The slider joins the guide blocks inside a covered linear slide to the table and print head outside. Datum: the blocks' top face and the rail's centre line, midway between the blocks.

- Two blocks, centred 30 mm either way along the rail, each with M4 threads on a 26 mm square.
- The slide's body has a 48 mm wide mouth; its top is at height 17. A fixed cover, 48 mm wide, lies at heights 29 to 32.
- Two belt grips, 37 mm wide, sit at height 7 and hide the block screws. They take M4 at ±13.5 across, ±30 along.
- Table at height 37: eight M5, ±30.5 across, 28 mm pitch along.
- Side faces 72 mm apart, M5 at height 31.5: ±28 along on one, ±7 on the other.
- Buffers meet its ends 60 mm from the middle.
- Load: 1.5 kg, 70 mm to one side; belt pull 74 N.
- 60 a year.

The load has to get out past a fixed cover, so the section is a trough with two wings. A 46 mm wide keel passes the 48 mm mouth with 1 mm a side. Above it, from height 19, the wings spread to 72 mm, 2 mm clear of the body. They rise beside the cover with a 51 mm gap, 1.5 mm a side.

I mill it from 6061 bar, 120 mm long to meet the buffers. At 60 a year an extrusion die would not pay.

The floor is 7 mm thick. The block screws' heads lie under the belt grips, so they are sunk 4.4 mm, and 2.6 mm of floor stays beneath them.

The trough is 38 mm wide for the 37 mm grips, which leaves 4 mm keel walls. The offset head gives 1.5 x 9.81 x 70 = 1030 N mm. Even on one wall alone that is about 3 MPa.

The wings are 10.5 mm thick, enough for M5 threads from the top and the side.

The part in FreeCAD (millimetres):

```python
"""Slider."""

import FreeCAD as App
import Part
from FreeCAD import Vector

X, Y, Z = Vector(1, 0, 0), Vector(0, 1, 0), Vector(0, 0, 1)
SIDES = (-1, 1)
PITCH = {3: 0.5, 4: 0.7, 5: 0.8, 6: 1, 8: 1.25, 10: 1.5, 16: 2}
TAP_DRILL = {3: 2.5, 4: 3.3, 5: 4.2, 6: 5, 8: 6.8, 16: 14}
CLEAR = {3: 3.4, 4: 4.5, 5: 5.5, 6: 6.6, 8: 9, 10: 10.5}
RUNNER_HOLES = 26
RUNNER_Y = 30
CARRIAGE_W = 72
CARRIAGE_L = 120
SLIDER_H, SLIDER_FLOOR, SLIDER_KEEL_W, SLIDER_KEEL_H = 37, 7, 46, 19
TROUGH_W, WING_GAP, WING_FROM = 38, 51, 26
RUNNER_SINK = (8, 4.4)
TABLE_SCREW_X = 30.5
TABLE_SCREW_PITCH = 28
TABLE_THREAD = 10
WING_SCREW_Y, WING_SCREW_Z = 28, 31.5
GRIP_Y = 30
GRIP_SCREW_X = 13.5
FLAG_SCREW_Y = 7


def corners(width, height, middle=(0, 0)):
    return [(middle[0] + s * width / 2, middle[1] + t * height / 2) for s, t in ((-1, -1), (1, -1), (1, 1), (-1, 1))]


def row(pitch, count):
    return [(k - (count - 1) / 2) * pitch for k in range(count)]


def drill(body, places, d, depth, up=Z):
    """Holes into the faces at the places."""
    return body.cut([Part.makeCylinder(d / 2, depth, Vector(*p), up * -1) for p in places])


def tap(body, places, m, depth):
    """Blind threads, drilled three pitches deeper."""
    body = drill(body, places, m, depth)
    return drill(body, places, TAP_DRILL[m], depth + 3 * PITCH[m])


def both_sides(half):
    return half + [(-x, z) for x, z in reversed(half)]


RUNNER_SCREWS = [p for s in SIDES for p in corners(RUNNER_HOLES, RUNNER_HOLES, (0, s * RUNNER_Y))]
TABLE_SCREWS = [(s * TABLE_SCREW_X, y) for s in SIDES for y in row(TABLE_SCREW_PITCH, 4)]
GRIP_SCREWS = corners(2 * GRIP_SCREW_X, 2 * GRIP_Y)
FLAG_SCREWS, HANGER_SCREWS = ([(s * CARRIAGE_W / 2, t * y, WING_SCREW_Z) for t in SIDES] for s, y in ((1, FLAG_SCREW_Y), (-1, WING_SCREW_Y)))

half = [(SLIDER_KEEL_W / 2, 0), (SLIDER_KEEL_W / 2, SLIDER_KEEL_H), (CARRIAGE_W / 2, SLIDER_KEEL_H), (CARRIAGE_W / 2, SLIDER_H),
        (WING_GAP / 2, SLIDER_H), (WING_GAP / 2, WING_FROM), (TROUGH_W / 2, WING_FROM), (TROUGH_W / 2, SLIDER_FLOOR)]
points = [Vector(x, -CARRIAGE_L / 2, z) for x, z in both_sides(half)]
slider = Part.Face(Part.makePolygon(points + points[:1])).extrude(Y * CARRIAGE_L)

runner_holes = [(x, y, SLIDER_FLOOR) for x, y in RUNNER_SCREWS]
slider = drill(slider, runner_holes, CLEAR[4], SLIDER_FLOOR)
slider = drill(slider, runner_holes, *RUNNER_SINK)
slider = drill(slider, [(x, y, SLIDER_FLOOR) for x, y in GRIP_SCREWS], 4, SLIDER_FLOOR)
slider = tap(slider, [(x, y, SLIDER_H) for x, y in TABLE_SCREWS], 5, TABLE_THREAD)
slider = drill(slider, FLAG_SCREWS, 5, (CARRIAGE_W - WING_GAP) / 2, X)
slider = drill(slider, HANGER_SCREWS, 5, (CARRIAGE_W - WING_GAP) / 2, X * -1)

result = slider
Part.show(result)
```
